- Winds the tendon that bends one finger of a robot hand.
- Datum: the face of the servo's case.
- Servo: 25-tooth spline, 5.9 mm over the teeth and 5.5 mm at their root, 4.5 mm high, with an M3 thread in its end. 1 N m at most.
- Tendon: 0.8 mm braid. It must take up 29 mm and be fixed without glue.
- On its way to the hand the tendon crosses a neighbouring spool and its screw, which reach 9 mm above the datum.
- A cover lies 22 mm above the datum.
- The spool must stay 1 mm off the case.
- 40 a year.

The tendon has to clear whatever stands 9 mm high beside it, so the groove sits on top of a slim hub. The spool is 13 mm tall, and with the 1 mm gap its groove runs from 10.2 to 12.8 mm above the case.

The groove's floor is 13 mm across. With the tendon's centre at 6.9 mm radius, 29 mm takes two thirds of a turn, so the braid never climbs over itself. At 1 N m it pulls 145 N. Rims of 16 mm keep it in when slack.

Acetal is smooth to the braid and turns cleanly. The servo's teeth cut their own seats in the 5.45 mm bore as the M3 screw pulls the spool down. The screw sits deep in a 6 mm counterbore, 5 mm above the hub's foot, so a short one will do. A 1.5 mm hole beside the groove floor takes the tendon's end, which is knotted.

CAD program (CadQuery, mm):

```python
"""High spool. Its foot is z = 0, which lies 1 mm above the face of the servo's case."""

import cadquery as cq

CLEAR = {2.5: 2.9, 3: 3.4, 4: 4.5, 5: 5.5, 6: 6.6, 10: 11}
COUNTERBORE = {3: 6, 4: 8, 5: 9.5}
SPLINE_H = 4.5
SPOOL_D = 13
SPOOL_H = (6, 13)
SPOOL_RIM = 1.2
SPOOL_GROOVE = 2.6
CRANK_T = 5
TENDON_HOLE = (1.5, 6.4)


def turned(profile):
    """Revolves points of diameter and height about z."""
    points = [(d / 2, z) for d, z in profile]
    return cq.Workplane("XZ").polyline(points).close().revolve(360, (0, 0, 0), (0, 1, 0))


SPLINE_BORE = (5.45, SPLINE_H - 1)


def spool(height):
    rim, levels = SPOOL_D + 3, [height - 2 * SPOOL_RIM - SPOOL_GROOVE, height - SPOOL_RIM - SPOOL_GROOVE, height - SPOOL_RIM]
    reel = turned([(0, 0), (10, 0), (10, levels[0]), (rim, levels[0]), (rim, levels[1]), (SPOOL_D, levels[1]), (SPOOL_D, levels[2]), (rim, levels[2]), (rim, height), (0, height)])
    reel = reel.cut(cq.Workplane("XY").circle(SPLINE_BORE[0] / 2).extrude(SPLINE_BORE[1]))
    return (
        reel.faces(">Z").workplane(origin=(0, 0, height))
        .cboreHole(CLEAR[3], COUNTERBORE[3], height - CRANK_T)
        .pushPoints([(TENDON_HOLE[1], 0)])
        .hole(TENDON_HOLE[0])  # the tendon leaves the groove here, and is knotted
    )


result = spool(SPOOL_H[1])
```
